Three of these gears share the input torque of a crawler's travel drive. Each meshes with a 15-tooth sun and a fixed-size ring of 69 teeth, both module 2.5 with a 20 degree pressure angle, and its axis is 52.5 mm from theirs. The sun has a profile shift of +0.3. The gear turns on a 17 mm pin, with a needle cage 17 × 21 × 15 between them, and has 17.3 mm of axial room between two hardened washers of 30 mm. In driving the sun brings 150 N m, so each tooth contact carries 2.7 kN and the pin 5.3 kN; at standstill a brake can raise these loads by half. The gear runs at about 460 rpm on its pin, in both directions, in gear oil. Yearly demand is 1,200.

The centre distance gives the tooth count: 2 × 52.5 / 2.5 − 15 = 27. The sun's +0.3 shift keeps its 15 teeth from being undercut, and −0.3 on this gear keeps the distance at 52.5 mm. With 27 teeth it can take that without undercut. The tip diameter becomes 71 mm.

Each tooth is loaded on one flank by the sun and on the other by the ring, so its root bends both ways on every turn. Case-hardened 16MnCr5 gives a hard flank over a tough root. The needles also roll directly in the bore, which needs the same hard surface and saves an outer race.

The gear is 17 mm wide, 0.3 mm less than its room, and carries 157 N per mm of width in driving. The bore is 21 mm for the cage, and the rim between it and the tooth roots is 19 mm thick. The blank is a plain ring turned from bar, so the hob runs straight across it.

The model, in CadQuery:

```python
"""First planet."""

import math
import cadquery as cq

LEAD = 1  # lead-in chamfer
MODULE = 2.5
SHIFT = 0.3
BACKLASH = 0.12
FIRST = dict(planet=27, width=17, cage=21)


def polar(r, angle):
    return r * math.cos(math.radians(angle)), r * math.sin(math.radians(angle))


def flank(teeth, module, shift, backlash, root, tip, steps=6):
    """Radius and half angle along one flank of a 20 degree involute tooth, from the root up."""
    pressure, pitch = math.radians(20), module * teeth / 2
    base = pitch * math.cos(pressure)
    involute = lambda r: math.sqrt(max((r / base) ** 2 - 1, 0)) - math.acos(min(base / r, 1))
    half = (module * (math.pi / 2 + 2 * shift * math.tan(pressure)) - backlash) / (2 * pitch) + involute(pitch)
    start = max(base, root)
    return [(r, math.degrees(half - involute(r))) for r in [root] * (root < base) + [start + (tip - start) * (k / steps) ** 1.4 for k in range(steps + 1)]]


def gear(teeth, module, shift, backlash, tip):
    """A spur gear's outline, with a tooth on +x and radial flanks below the base circle."""
    root = module * (teeth / 2 - 1.25 + shift)
    side, step = flank(teeth, module, shift, backlash, root, tip), 360 / teeth
    sketch = cq.Workplane("XY").moveTo(*polar(root, -side[0][1]))
    for k in range(teeth):
        rise = [polar(r, k * step - a) for r, a in side]
        fall = [polar(r, k * step + a) for r, a in reversed(side)]
        sketch = (
            sketch.lineTo(*rise[1])
            .spline(rise[2:], includeCurrent=True)
            .threePointArc(polar(tip, k * step), fall[0])
            .spline(fall[1:-1], includeCurrent=True)
            .lineTo(*fall[-1])
            .threePointArc(polar(root, (k + 0.5) * step), polar(root, (k + 1) * step - side[0][1]))
        )
    return sketch.close()


def tip_d(teeth, shift, module=MODULE):
    return module * (teeth + 2 + 2 * shift)


stage = FIRST
outside = tip_d(stage["planet"], -SHIFT)

teeth = gear(stage["planet"], MODULE, -SHIFT, BACKLASH, outside / 2 + 0.1).extrude(stage["width"])

wheel = (
    cq.Workplane("XY")
    .circle(outside / 2)
    .circle(stage["cage"] / 2)
    .extrude(stage["width"])
    .edges("%CIRCLE")
    .chamfer(LEAD / 2)
    .intersect(teeth)
)

result = wheel
```
